A gantry's bridge plate stands upright on a moving saddle at each end. This bracket holds the end that fixes the bridge's position.

Datum: middle of the bracket's lower front edge; x to the right, y back, z up.
- The bridge plate's back lies on y = 0. It has M8 screws at x = -11 and 6 mm locating pins at x = 14, each at z = 40 and 145.
- The saddle lies under z = 0. M8 screws come up through it at (-11, 20), (11, 20) and (0, 90).
- Room: x from -27 to 43, y to 124, z to 177.
- Loads: 760 N down, 155 N m tipping the bridge forward, and 1,074 N sideways from the drive.

Needed: 150 a year, for indoor use.

The tipping moment shapes this bracket. It tries to lift the back of the foot, where one screw holds at 90 mm from the front edge: 155 / 0.09 = 1.7 kN, little for an M8. So the foot is 120 mm long. Higher up the moment falls, and the back slopes from a height of 35 mm to a depth of 35 mm at the top, 170 mm up.

It is milled from a 6061-T6 block, 50 mm wide, which fits beside the neighbour at x = -27, and is anodised. A welded bracket would need machining afterwards on both seats anyway.

All screws end in blind M8 threads, 16 mm deep below and 17 mm in front. The two front screws at 15 kN and a friction of 0.15 hold 4.5 kN, over three times the 1.3 kN that weight and drive make together.

The two pin holes are reamed 10 mm deep, 105 mm apart, and set the bridge's place before the screws are tight.

The part in CadQuery (millimetres):

```python
"""Right riser."""

import cadquery as cq

PITCH = {3: 0.5, 4: 0.7, 5: 0.8, 6: 1, 8: 1.25, 10: 1.5, 16: 2}
TAP_DRILL = {3: 2.5, 4: 3.3, 5: 4.2, 6: 5, 8: 6.8, 10: 8.5, 16: 14}
REAM_STOCK = 0.2
RISER_X, RISER_T, RISER_FOOT, RISER_H, RISER_NOSE = 712, 50, 120, 170, 35
BRIDGE_SCREW_X, BRIDGE_DOWEL_X, BRIDGE_SCREW_Z, DOWEL = 701, 726, (40, 145), (6, 30)
RISER_SCREWS = [(-11, 20), (11, 20), (0, 90)]

bridge_screws = [(BRIDGE_SCREW_X - RISER_X, z) for z in BRIDGE_SCREW_Z]
bridge_dowels = [(BRIDGE_DOWEL_X - RISER_X, z) for z in BRIDGE_SCREW_Z]

result = (
    cq.Workplane("YZ")
    .polyline([(0, 0), (RISER_FOOT, 0), (RISER_FOOT, RISER_NOSE), (RISER_NOSE, RISER_H), (0, RISER_H)])
    .close()
    .extrude(RISER_T / 2, both=True)
    # Blind threads in the foot
    .copyWorkplane(cq.Workplane("XY"))
    .pushPoints(RISER_SCREWS)
    .circle(8 / 2)
    .cutBlind(16)
    .pushPoints(RISER_SCREWS)
    .circle(TAP_DRILL[8] / 2)
    .cutBlind(16 + 3 * PITCH[8])
    # Blind threads in the front
    .copyWorkplane(cq.Workplane("XZ"))
    .pushPoints(bridge_screws)
    .hole(8, 17)
    .pushPoints(bridge_screws)
    .hole(TAP_DRILL[8], 17 + 3 * PITCH[8])
    # Blind and reamed, for a pin that goes in so far.
    .pushPoints(bridge_dowels)
    .hole(DOWEL[0], 9 + 1)
    .pushPoints(bridge_dowels)
    .hole(DOWEL[0] - REAM_STOCK, 9 + 3)
)
```
